Two side plates of a pneumatic clamp's frame have to be kept parallel and 63 mm apart between their inner faces. Each plate is 3 mm thick and has a 5.5 mm hole for each of the two cross members. This is that cross member.

The plates carry a rocking cylinder on legs that are set inward, so its thrust tries to tip them. That puts about 160 N along each cross member, pushing in one and pulling in the other, and it reverses on every stroke. A lever and a piston rod swing between the plates, beside a fixed base, and leave a free circle of 12 mm diameter about each axis. Outside each plate there is 5.5 mm of room. The joint must not work loose, and nobody needs to take it apart. Coolant and weld spatter reach it. We need 4,000 a year.

I turn it from 8 mm bright 304 bar, which needs no plating that riveting would then damage. The full diameter runs for 63 mm and its shoulders set the distance between the plates. A 5.5 mm tenon at each end passes through the plate and is headed over outside.

Stress is no issue: 160 N on a 5.5 mm tenon is 7 MPa. The diameter is there to give the plates a shoulder to seat against, and 8 mm sits inside the 12 mm circle. The shoulder edges are chamfered 0.3 mm.

Screws and nuts could come loose under a load that reverses. That alone rules them out, for a button-head M5 screw is 2.75 mm high and would fit in the 5.5 mm outside. The domed heads are 8.5 mm across and stand only 1.8 mm proud.

The part in FreeCAD (millimetres):

```python
"""Stay. Spaces the side plates, or cheeks, and is riveted over outside both.

Drawn as set, and hanging from z = 0 at one plate's outer face. Each tenon is turned about 6 mm long, to pass its plate and form its head.
"""

import math

import FreeCAD as App
import Part
from FreeCAD import Vector

PLATE_T = 3  # each side plate
RIVET_HEAD_H, RIVET_RIM = 1.8, 0.5
LEAD_IN = 0.3
CHEEK_IN = 31.5  # from the middle between the plates to the inner face of each
STAY_D, STAY_HEAD_D = 8, 8.5
STAY_TENON_D = 5.5


def half_section(points):
    """Half the section of a round piece, from (diameter, z) points; a third number bows the way there to that radius."""
    edges = []
    for p, q in zip(points, points[1:] + points[:1]):
        start, end = Vector(p[0] / 2, 0, p[1]), Vector(q[0] / 2, 0, q[1])
        if len(q) == 3:
            chord = end - start
            rise = q[2] - math.sqrt(q[2] ** 2 - chord.Length ** 2 / 4)
            outward = Vector(-chord.z, 0, chord.x).normalize()
            middle = (start + end) * 0.5 + outward * rise
            edges.append(Part.Arc(start, middle, end).toShape())
        else:
            edges.append(Part.LineSegment(start, end).toShape())
    return Part.Face(Part.Wire(edges))


def bow(chord, rise):
    """Radius of the arc that rises so far over a chord."""
    return chord ** 2 / (8 * rise) + rise / 2


def turned(points):
    return half_section(points).revolve(Vector(0, 0, 0), Vector(0, 0, 1), 360)


def domed_head(d, relief):
    """Profile of a head that bears on z = 0, or stands clear of it by its relief."""
    return [(0, RIVET_HEAD_H), (d, RIVET_RIM, bow(d, RIVET_HEAD_H - RIVET_RIM)), (d, relief)]


def riveted(shank, head_d):
    """A shank of this profile, with the same domed head at both ends."""
    start, end = shank[0][1], shank[-1][1]
    return turned([*domed_head(head_d, start), *shank, (head_d, end), (head_d, end - RIVET_RIM), (0, end - RIVET_HEAD_H, bow(head_d, RIVET_HEAD_H - RIVET_RIM))])


near, far = -PLATE_T, -PLATE_T - 2 * CHEEK_IN

result = riveted([(STAY_TENON_D, 0), (STAY_TENON_D, near), (STAY_D - 2 * LEAD_IN, near), (STAY_D, near - LEAD_IN),
                (STAY_D, far + LEAD_IN), (STAY_D - 2 * LEAD_IN, far), (STAY_TENON_D, far), (STAY_TENON_D, far - PLATE_T)], STAY_HEAD_D)
Part.show(result)
```
